A cart's drive wheel turns round this fixed part, which also holds the gears' pins and leads the motor's wires out; 20 a year. Distances run inboard from the tyre's middle. The frame plate lies from 65 to 73 mm, with a 16.3 mm eye and flats 13.1 mm apart; a 3 mm washer and an M16 x 1.5 nut 19.6 mm high follow. A 6004 bearing (20 mm bore) sits from 46 to 58 mm, and a loose sleeve fills the gap to the plate. Three 12 mm pins stand 28.125 mm from the axis, 120 degrees apart, rooted between 33 and 41 mm. The gear case leaves 95 mm of diameter there and ends at 42 mm. Five wires, 2 mm at most, arrive 27 mm off the axis, midway between two pins. The wheel load reaches 660 N at the tyre's middle, and the pins bring 27 N m.

The worst section is at the frame plate, where the wheel load has a 65 mm lever: 660 N x 0.065 m = 43 N m. The thread's core, less its flats and an 8 mm bore for the wires, has a section modulus of about 240 mm³, so it sees about 180 MPa. 42CrMo4 carries that with room for the thread's notches.

Stem and flange are one piece, turned from both ends, so no joint has to pass the 27 N m. The flange is 76 mm across and 8 mm thick, with three reamed 12 mm holes for pressed pins. A groove 10 mm wide and 6 mm deep takes the wires from their entry to the bore. The bore's edge in the groove's floor has a 0.9 mm radius, because the wires bend over it and a sharp edge can cut their insulation. Between the bore and the groove's round end the floor is only 1 mm wide, so a full 1 mm would leave none of it.

The bearing's inner ring stands still, so its seat is 0.012 mm under 20 mm and slides in. The nut clamps the ring through the sleeve against a 25 mm shoulder. Flats 13 mm apart key the thread in the plate. Zinc plating resists the damp. The pin holes are masked from it, and so is the seat's diameter over its whole length, from 46 to 64 mm, as the ring passes the sleeve's place on its way: 0.008 mm of zinc a side would add 0.016 mm to the diameter, and the ring would no longer slide on.

The model, in build123d:

```python
"""Axle. z = 0 is the tyre's middle and z runs outboard, so the brief's distances are negative here."""

from math import cos, radians, sin, tan
from typing import NamedTuple
from build123d import *

UP, DOWN, RIGHT, LEFT, REAR, FRONT = (Vector(v) for v in ((0, 0, 1), (0, 0, -1), (1, 0, 0), (-1, 0, 0), (0, 1, 0), (0, -1, 0)))
SIDES = (-1, 1)
PITCH = {3: 0.5, 4: 0.7, 5: 0.8, 6: 1, 8: 1.25, 16: 1.5}
BEARINGS = {"608": (8, 22, 7), "688": (8, 16, 5), "6004": (20, 42, 12), "6803": (17, 26, 5)}  # ISO 15: bore, outside, width
SEAT_UNDER = 0.012
FRAME_X = 205
TRACK = 540
MODULE = 1.25
SUN_TEETH = 18
PLANET_TEETH = 27
PLANET_R = MODULE * (SUN_TEETH + PLANET_TEETH) / 2
PLATE_FACE = FRAME_X - TRACK / 2
AXLE_END = -96
AXLE_THREAD = 16
AXLE_FLATS = 13
AXLE_BORE = 8
SLEEVE_D = 25
INNER_BEARING = -58
CARRIER = (-41, -33)
CARRIER_D = 76
LEAD_GROOVE = (10, 6)
PIN_FOOT = 12
LEAD_R = 27
LEAD_EDGE = 0.9  # the radius that the wires bend over; the floor round the bore is 1 wide


class Bore(NamedTuple):
    """A machined hole: where it starts, the way out of the piece there, and its size."""

    at: tuple
    out: Vector
    d: float
    depth: float
    kind: str = "drill"  # drill, tap, ream or flat
    blind: bool = False
    seat: tuple = None  # a counterbore's diameter and depth
    sink: float = 0  # a countersink's diameter

    @property
    def core(self):
        return round(round((self.d - PITCH[self.d]) * 20 + 0.01) / 20, 2) if self.kind == "tap" else self.d

    @property
    def drilled(self):
        return self.depth + (3 * PITCH[self.d] if self.kind == "tap" and self.blind else 0)


def drill(holes):
    """Cuts the holes from the part that is being built."""
    for hole in holes:
        r, mouth = hole.core / 2, Plane(hole.at, z_dir=-Vector(hole.out))
        start, ahead = mouth.offset(-0.5), 0.5
        tools = [Solid.make_cylinder(r, hole.drilled + ahead + 0.3 * (not hole.blind), start)]
        if hole.blind and hole.kind != "flat":
            tools.append(Solid.make_cone(r, 0, r / tan(radians(59)), mouth.offset(hole.drilled)))
        if hole.kind == "tap":
            tools.append(Solid.make_cylinder(hole.d / 2, hole.depth + ahead + 0.3 * (not hole.blind), start))
        if hole.seat:
            tools.append(Solid.make_cylinder(hole.seat[0] / 2, hole.seat[1] + ahead, start))
        if hole.sink:
            tools.append(Solid.make_cone(hole.sink / 2, r, hole.sink / 2 - r, mouth))
        for tool in tools:
            add(tool, mode=Mode.SUBTRACT)


def polar(r, angle, *z):
    return (r * cos(radians(angle)), r * sin(radians(angle)), *z)


def outline(corners, plane=Plane.XY):
    """A polygon; a third number at a corner rounds it (positive) or chamfers it (negative)."""
    with BuildSketch(plane) as sketch:
        Polygon(*[c[:2] for c in corners], align=None)
        for x, y, edge in (c for c in corners if len(c) == 3):
            corner = sketch.vertices().sort_by_distance((x, y, 0))[0]
            fillet(corner, edge) if edge > 0 else chamfer(corner, -edge)
    return sketch.sketch


def turn(section, mode=Mode.ADD):
    """Revolves a half section of (radius, z) corners about z."""
    revolve(outline(section, Plane.XZ), Axis.Z, mode=mode)


def block(x, y, z, mode=Mode.ADD):
    """A box between the limits given for each axis."""
    with Locations((min(x), min(y), min(z))):
        Box(abs(x[1] - x[0]), abs(y[1] - y[0]), abs(z[1] - z[0]), align=Align.MIN, mode=mode)


def across(width):
    return (-width / 2, width / 2)


PLANET_ANGLES = (0, 120, 240)
AXLE_SHOULDER = INNER_BEARING + BEARINGS["6004"][2]
JOURNAL = BEARINGS["6004"][0] - SEAT_UNDER  # the axle nut clamps the inner ring between sleeve and shoulder
AXLE_SECTION = [
    (AXLE_BORE / 2, AXLE_END, -0.5), (AXLE_THREAD / 2, AXLE_END, -1.2), (AXLE_THREAD / 2, PLATE_FACE + 1), (JOURNAL / 2, PLATE_FACE + 1, -0.5), (JOURNAL / 2, AXLE_SHOULDER),
    (SLEEVE_D / 2, AXLE_SHOULDER), (SLEEVE_D / 2, CARRIER[0], 1), (CARRIER_D / 2, CARRIER[0], -0.5), (CARRIER_D / 2, CARRIER[1], -0.5), (AXLE_BORE / 2, CARRIER[1])]
AXLE_HOLES = [Bore(polar(PLANET_R, a, CARRIER[1]), UP, PIN_FOOT, CARRIER[1] - CARRIER[0], "ream") for a in PLANET_ANGLES]


def lead_groove(inset=0):
    with BuildSketch(Plane.XY.offset(CARRIER[1])) as groove:
        with Locations((-LEAD_R / 2, 0)):
            SlotCenterToCenter(LEAD_R, LEAD_GROOVE[0] - 2 * inset)
    return groove.sketch


with BuildPart() as axle:
    turn(AXLE_SECTION)
    for s in SIDES:
        block((s * AXLE_FLATS / 2, s * AXLE_THREAD), across(2 * AXLE_THREAD), (AXLE_END, PLATE_FACE + 0.5), Mode.SUBTRACT)
    extrude(lead_groove(), -LEAD_GROOVE[1], mode=Mode.SUBTRACT)
    fillet([e for e in axle.edges().filter_by(GeomType.CIRCLE) if abs(e.radius - AXLE_BORE / 2) < 1e-3 and e.center().Z > CARRIER[0]], LEAD_EDGE)
    drill(AXLE_HOLES)

result = axle.part
```
